An empty air tank is lifted by one hook, and this is what the hook goes through. Size it for 1,000 N straight up, which includes a jerk.

It stands upright on the tank's domed top, a 400 mm radius sphere, 60 mm from the centre. A separate steel strap, 22 mm wide, passes through the opening, over the lowest part, and is welded to the dome on both sides. The strap's upper face is 15 mm above the dome. The hook is up to 25 mm thick and must fit above the strap.

The piece is welded to dome and strap, then painted. 3,000 a year.

Rod closed into a ring needs no special tool beyond a mandrel, and it gives the hook a round edge to bear on.

The centreline radius is 22 mm with 8 mm rod, so the opening is 36 mm across. The strap takes up its lowest part and leaves 29 mm of height for the 25 mm hook.

The rod size follows from bending under the hook: 0.318 x 1,000 N x 22 mm = 7,000 N mm. Over 50 mm³ that is about 140 MPa. Rod of 6 mm would reach 330 MPa, too near the 355 MPa yield of S355. I choose S355 over plain mild steel because the margin rises from 1.7 to 2.5 and it still welds well.

The inner bend radius of 18 mm is over twice the rod's diameter, an easy bend. The ends are butt welded at the bottom, where the strap covers the joint.

The model, in build123d:

```python
"""Lifting ring, drawn lying flat with its centre at the origin. On the tank it stands upright, its centre 26 mm above the dome."""

from build123d import *

RING_R = 22
RING_ROD = 8

with BuildPart() as ring:
    Torus(RING_R, RING_ROD / 2)  # butt welded under the strap

result = ring.part
```
